We strap a bracket across a balance board, and a link pushes or pulls on its front corner with up to 70 N. This part is the plate on the bracket's inner side. With the axle as origin, two M5 screws pass through it into a plastic block, 55 mm ahead and 55 mm behind, at a height of 44 mm. The link's own M5 screw passes 96.3 mm ahead at 44.2 mm. All three screw heads bear on this plate. The board is 92 mm to each side of the axle. A plastic tongue on its deck, up to 66 mm to each side and 37.5 mm high, has to pass underneath. It is used outdoors, and shins and hands come near it. The yearly number is 200.

All the features lie in one plane, so this is a flat laser-cut plate, 5 mm of S235 with zinc plating against rain.

It is an arch over the board. The underside is at 38 mm, 0.5 mm above the tongue, and the top at 52 mm. If this plate took the whole link load, it would bend at the front block screw with 70 × 41 = 2.9 N m. The 14 mm depth less the broken edges and the hole, which lies 1 mm below the middle, has about 131 mm³, so the stress is 22 MPa. Stiffness and a firm seat for the screws matter more than strength.

Two legs, 10 mm wide, reach down beside the board with 2 mm of clearance. The front corner stays high, since the link's screw needs it, and keeps 5 mm of steel round the hole. The rear corner has no such task and slopes away. Holes are a plain 5.5 mm, as the heads bear here. Outer corners are rounded for shins and hands. The laser leaves the edges along both faces sharp enough to cut skin, so they are broken by 0.5 mm all round before plating.

The part in CadQuery (millimetres):

```python
"""Inner cheek."""

import math
import cadquery as cq

TYRE_R = 85
CHEEK_T = 5
CHEEK_HALF = 104
CHEEK_LEG = 10
CHEEK_TOP = 52
CHEEK_UNDER = 38
CHEEK_FOOT = -1
CHEEK_EDGE = 0.5  # broken before plating, for shins and hands
CHEEK_BOLTS = [(-55, 44), (55, 44)]
BAR_Y = -81
BAR_Z = 173
LEAN = 44
LUG_DROP = 22
LINK_L = 28
CLEAR = {3: 3.4, 4: 4.5, 5: 5.5, 6: 6.6, 8: 9}


def sin(degrees):
    return math.sin(math.radians(degrees))


def cos(degrees):
    return math.cos(math.radians(degrees))


LINK_Y, LINK_TOP = BAR_Y - LUG_DROP * sin(LEAN), BAR_Z - LUG_DROP * cos(LEAN)
LINK_FOOT = LINK_TOP - LINK_L


def both_sides(points):
    """Half an outline and its mirror image about the y axis."""
    return [*points, *[(-x, y, r) for x, y, r in points[::-1]]]


def cheek_outline():
    """The corners of the cheek as (x, y, corner radius)."""
    leg = CHEEK_HALF - CHEEK_LEG
    arch = both_sides([(CHEEK_HALF, CHEEK_FOOT, 2), (leg, CHEEK_FOOT, 2), (leg, CHEEK_UNDER - 14, 8), (leg - 22, CHEEK_UNDER, 8)])
    return [*arch, (-CHEEK_HALF, CHEEK_TOP, 6), (64, CHEEK_TOP, 15), (CHEEK_HALF, 30, 12)]


def cheek_holes():
    return [*CHEEK_BOLTS, (LINK_Y, LINK_FOOT - TYRE_R)]


hole = CLEAR[5]

corners = cheek_outline()
plate = cq.Workplane("XY").polyline([(x, y) for x, y, r in corners]).close().extrude(CHEEK_T)
for x, y, r in corners:
    plate = plate.edges(cq.selectors.NearestToPointSelector((x, y, CHEEK_T / 2))).fillet(r)

plate = plate.faces("<Z or >Z").edges().chamfer(CHEEK_EDGE)

result = (
    plate.faces(">Z")
    .workplane(origin=(0, 0, 0))
    .pushPoints(cheek_holes())
    .hole(hole)
)
```
